Inside a humanoid robot's head, one part sits on the neck and holds the camera and the covers. The whole head weighs 0.8 kg and turns at up to 500° a second. Heights z count from the waist; x and y from the neck's axis, y forward.

- Neck post: top face at z 568, 38 mm across with a 25 bore, four M3 threads on a 31.5 circle at 45° to the axes.
- Camera: 90 wide, 25 deep and 25 high, its back at y 81 and its underside at z 574. Two M3 threads in the underside at x ±22.5, y 95. Its 3 mm cable drops down at y 55.
- Covers: they bear on this part at x ±70 and are screwed on from the side with M3, at y −8 and 14, z 571.
- 30 a year.

Post and camera lie 6 mm apart in height, so one flat plate fills the step: 6 mm 6061, cut by laser, with small holes and threads made in a jig. The thickness also gives the covers' M3 threads room in its edges, with 1.5 mm of metal above and below each.

The plate is 140 mm wide at the neck, where the covers bear on it. Forward of that it narrows to 60, since the camera needs only two screws 45 mm apart. They come up from below, so the camera is fixed to the deck on the bench and both go onto the post together.

A window of 36 × 46 mm behind the camera lets its cable down and saves weight. There is also a 21 mm hole over the post's bore.

The model, in CadQuery:

```python
"""Head deck."""

import math
import cadquery as cq

PITCH = {2: 0.4, 3: 0.5, 4: 0.7, 5: 0.8, 6: 1, 8: 1.25}
CLEARANCE = {2: 2.4, 3: 3.4, 4: 4.5, 5: 5.5, 6: 6.6}
POST_BORE = 25
NECK_FLANGE = (38, 12)  # takes the deck's screws: diameter, height
DECK_Z, DECK_X = (568, 574), 70
CAMERA = (90, 25, 25, 45)  # width, depth, height, spacing of its M3 holes
HEAD_CAMERA_Y = 81
SIDES = (1, -1)

thickness = DECK_Z[1] - DECK_Z[0]


def symmetric(half):
    """The corners of an outline from those of its right half."""
    return [*half, *((-x, y) for x, y in reversed(half))]


def thread_depth(size, length, grip):
    return math.ceil(length - grip + 1.5 * PITCH[size])


def tapped(plane, places, size, depth):
    """Blind tapped holes, with three pitches of core hole beyond the thread."""
    pitch = PITCH[size]
    return (
        plane.pushPoints(places)
        .circle(size / 2)
        .extrude(-depth)
        .pushPoints(places)
        .circle((size - pitch) / 2)
        .extrude(-depth - math.ceil(3 * pitch))
    )


window = (
    cq.Workplane("XY", origin=(0, 53, DECK_Z[0]))
    .rect(36, 46)
    .extrude(thickness)
    .edges("|Z")
    .fillet(8)
)

ear_holes = tapped(
    cq.Workplane("YZ", origin=(DECK_X, 0, sum(DECK_Z) / 2)),
    [(y, 0) for y in (-8, 14)],
    3,
    thread_depth(3, 16, 10),
)

part = (
    cq.Workplane("XY", origin=(0, 0, DECK_Z[0]))
    .polyline(symmetric([(24, -24), (DECK_X, -16), (DECK_X, 22), (30, 40), (30, HEAD_CAMERA_Y + 19)]))
    .close()
    .extrude(thickness)
    .edges("|Z")
    .filter(lambda e: abs(e.Center().y - 40) > 1)
    .fillet(4)
    .edges("|Z")
    .filter(lambda e: abs(e.Center().y - 40) < 1)
    .fillet(12)
    # post bore
    .moveTo(0, 0)
    .circle(POST_BORE / 2 - 2)
    .cutBlind(thickness)
    # deck screws
    .polarArray((NECK_FLANGE[0] + POST_BORE) / 4, 45, 360, 4)
    .circle(CLEARANCE[3] / 2)
    .cutBlind(thickness)
    # head camera screws
    .pushPoints([(s * CAMERA[3] / 2, HEAD_CAMERA_Y + 14) for s in SIDES])
    .circle(CLEARANCE[3] / 2)
    .cutBlind(thickness)
    .cut(window)
    .cut(ear_holes)
    .cut(ear_holes.mirror("YZ"))
)

result = part
```
